Design the panel that closes the rear of a display cabinet's left bay and helps keep the frame square. Light from small lamps falls on it, so it should be a calm, dark surface. 3,000 a year.

Distances are from the cabinet's middle and from the ground. The panel stands in a groove in the worktop, 3.4 mm wide, with its floor at 804 mm. It lies against the rear edges of three boards: a partition centred at 183 mm, a side wall centred at 625 with its outer face at 634, and a ceiling centred at 1,852 with its upper face at 1,861.

Washer-head screws, 4 x 16 with 11 mm heads, enter the side wall and partition at heights of 880, 1,175, 1,470 and 1,765, and the ceiling at 300 and 510 mm. The next bay's panel shares the partition's screws.

Two lamps, 375 mm out at heights of 1,121 and 1,438, each send two 1.5 mm leads through.

A thin panel screwed along three edges is stiff in its own plane, which is what keeps the frame square. I take 3 mm MDF, which drops into the 3.4 mm groove, painted anthracite.

It measures 447.75 x 1,057 mm. The height runs from the groove's floor to the ceiling's upper face, and the outer edge stops 1 mm inside the side wall's face.

At the partition, two panels share an 18 mm edge, too narrow for a row of holes in each. So I stop this one 2.25 mm from the partition's centre. If the next panel does the same, the screws pass through the 4.5 mm seam, and each 11 mm head laps both panels by about 3 mm.

The other six screws get 4.5 mm clearance holes. Each lamp has an 8 mm hole level with it, which passes both leads easily.

The part in CadQuery (millimetres):

```python
"""Left hutch back, which closes the left bay. Its origin is at its centre, with x to the right as seen from the front and z up.
With s = 0 the program draws the middle bay's back, with s = R the right one's."""

import cadquery as cq

BASE_HEIGHT = 810
BOARD = 18
THIN = 3
OPENING = 577  # to the inner edge of the front posts
POST_W = 75
PARTITION_IN, CEILING_Z = 174, 1843
GROOVE_D = 6
PLAY = 1
OUTER = OPENING + POST_W
SIDE_OUT = OUTER - BOARD
SIDE_IN = SIDE_OUT - BOARD
SIDE_X = SIDE_IN + BOARD / 2
PARTITION_X = PARTITION_IN + BOARD / 2
LOFT_Z = CEILING_Z + BOARD
BACK_SCREW_X, BACK_SCREW_Z = (90, 300, 510), (880, 1175, 1470, 1765)
FLANGE_SCREW_CLEAR = 4.5
HUTCH_SHELF_Z = (1112, 1429)
GLAZED_X = 375
LEAD_HOLE = 8
L, R = SIDES = -1, 1


def span(half):
    return -half, half


SEAM = FLANGE_SCREW_CLEAR / 2  # the backs stand in the base top's groove and are screwed on; they meet on the partitions
HUTCH_BACK = (PARTITION_X + SEAM, SIDE_OUT - PLAY)
HUTCH_MIDDLE_BACK = span(PARTITION_X - SEAM)
BACK_SCREWS = [(x, z) for x in span(SIDE_X) for z in BACK_SCREW_Z] + [(s * x, CEILING_Z + BOARD / 2) for s in SIDES for x in BACK_SCREW_X]


s = L

x0, x1 = sorted(s * x for x in HUTCH_BACK) if s else HUTCH_MIDDLE_BACK
z0, z1 = BASE_HEIGHT - GROOVE_D, LOFT_Z
LAMPS = [(s * GLAZED_X, z + BOARD / 2) for z in HUTCH_SHELF_Z]


def on_back(points):
    """Places in the room, seen from the centre of the back."""
    return [(x - (x0 + x1) / 2, z - (z0 + z1) / 2) for x, z in points]


result = (
    cq.Workplane("XZ")
    .box(x1 - x0, z1 - z0, THIN)
    .copyWorkplane(cq.Workplane("XZ", origin=(0, -THIN / 2, 0)))
    .pushPoints(on_back(LAMPS))
    .hole(LEAD_HOLE)
    .pushPoints(on_back(BACK_SCREWS))
    .hole(FLANGE_SCREW_CLEAR)
)
```
